- The moving left eyelid of a patient simulator.
- Datum: the eye's centre; x to the crown, y to the nose, z out of the face.
- Eyeball: 24 mm across, with a fixed 2 mm pin through it along y, on which the lid turns.
- Skin: leaves a spherical room of 14.8 mm radius round the eye, and at least 3 mm more at both ends of the pin, where the bosses and the gear's hub may stand out of the sphere. Behind the pin (z below 0), where the gear's teeth swing, it leaves a radius of at least 22 mm. Its opening is 11 mm (x) by 23 mm, centred at y = -3.5.
- Drive: a pinion of 24 teeth, module 1, 3.5 mm wide, between y = 13.5 and 17. Its axis is parallel to the pin, at z = -24. A frame stands at y = 17.5.
- Motion: shut to open in 50 degrees, toward the crown, in a quick blink.
- Torque: up to 0.15 N m, which the servo gives when the lid is blocked.
- 100 a year.

Between a 12 mm eyeball radius and a 14.8 mm room, the lid is a spherical shell from 12.7 to 14.3 mm. That leaves 0.7 mm inside and 0.5 mm outside. So thin a shell with module 1 teeth calls for fine detail, and at 100 a year it is printed in resin.

The shell spans 72 degrees. Shut, it covers the 11 mm opening with some overlap at both edges. Open, it still hides about 1 mm at the upper edge.

Two bosses with a 2.25 mm bore run on the pin. The gear has a 12 mm pitch radius, which makes the 24 mm centre distance with the pinion, at 1:1. Only six teeth are needed for 50 degrees, so it is a sector. It lies at the nose side, 0.5 mm from the frame.

CAD program (build123d, mm):

```python
"""Left eyelid."""

import math
from build123d import *

EYE_AT = (387, 31, 169)
LID_R = 14.3
LID_WALL = 1.6
LID_TEETH = 24
LID_MODULE = 1
LID_GEAR_Y = 14
LID_GEAR_WIDTH = 3.5
LOW, HIGH = (Align.CENTER, Align.CENTER, Align.MIN), (Align.CENTER, Align.CENTER, Align.MAX)
SIDES = (-1, 1)


def spot(point, normal=(0, 0, 1), x_dir=None):
    return Location(Plane(origin=point, x_dir=x_dir, z_dir=normal))


def outline(points):
    """A face through (u, v) points; a third number rounds that corner."""
    face = Face(Wire.make_polygon([p[:2] for p in points]))
    for u, v, *r in points:
        if r:
            face = face.fillet_2d(r[0], [min(face.vertices(), key=lambda c: math.hypot(c.X - u, c.Y - v))])
    return face


def prism(axis, shape, start, end, mode=Mode.ADD):
    """Extrudes an outline or a sketch along x (drawn in y, z), y (drawn in x, z) or z."""
    plane = {"x": Plane.YZ.offset(start), "y": Plane.XZ.offset(-start), "z": Plane.XY.offset(start)}[axis]
    with BuildSketch(plane) as profile:
        add(outline(shape) if isinstance(shape, list) else shape)
    extrude(profile.sketch, end - start, dir=[axis == k for k in "xyz"], mode=mode)


def boss(places, d, height, mode=Mode.ADD):
    with Locations(*places):
        Cylinder(d / 2, height, align=LOW, mode=mode)


def bore(places, d, depth):
    with Locations(*places):
        Cylinder(d / 2, depth, align=HIGH, mode=Mode.SUBTRACT)


def polar(r, degrees):
    return r * math.cos(math.radians(degrees)), r * math.sin(math.radians(degrees))


def gear(teeth, first, last, phase):
    """Teeth first to last of an involute wheel, on a sector or a disc; tooth 0 points at phase degrees."""
    pitch = LID_MODULE * teeth / 2
    base, root, tip = pitch * math.cos(math.radians(20)), pitch - 1.25 * LID_MODULE, pitch + LID_MODULE

    def half(r):
        roll = math.acos(min(base / r, 1))
        return math.degrees((math.pi * LID_MODULE / 2 - 0.15) / pitch / 2 + math.tan(math.radians(20)) - math.radians(20) - math.tan(roll) + roll)

    flank, edges, feet = [base + (tip - base) * k / 4 for k in range(5)], [], []
    for k in range(first, last + 1):
        mid = phase + 360 * k / teeth
        up, down = ([Vector(*polar(r, mid + side * half(r))) for r in flank] for side in SIDES)
        feet += [Vector(*polar(root, mid + side * half(base))) for side in SIDES]
        edges += [Edge.make_line(feet[-2], up[0]), Edge.make_spline(up), Edge.make_line(up[-1], down[-1]), Edge.make_spline(down[::-1]), Edge.make_line(down[0], feet[-1])]
    ends = feet[1:] + ([feet[0]] if last - first + 1 == teeth else [Vector(), Vector(), feet[0]])
    return Face(Wire(edges + [Edge.make_line(a, b) for a, b in zip(ends[::2], ends[1::2])]))


side = -1

cheek = EYE_AT[1] - LID_GEAR_Y - LID_GEAR_WIDTH
with BuildPart() as lid:
    Sphere(LID_R, rotation=(90, 0, 0))
    Sphere(LID_R - LID_WALL, rotation=(90, 0, 0), mode=Mode.SUBTRACT)
    prism("y", [(0, 0), polar(30, 50), polar(30, 122)], -20, 20, Mode.INTERSECT)
    boss([spot((0, way * 12.4, 0), (0, way, 0)) for way in SIDES], 7, 2.4)
    prism("y", gear(LID_TEETH, -1, 4, 270), -side * cheek, -side * (cheek + LID_GEAR_WIDTH))
    boss([spot((0, -side * cheek, 0), (0, -side, 0))], 9, LID_GEAR_WIDTH)
    bore([spot((0, 20, 0), (0, 1, 0))], 2.25, 40)

result = lid.part
```
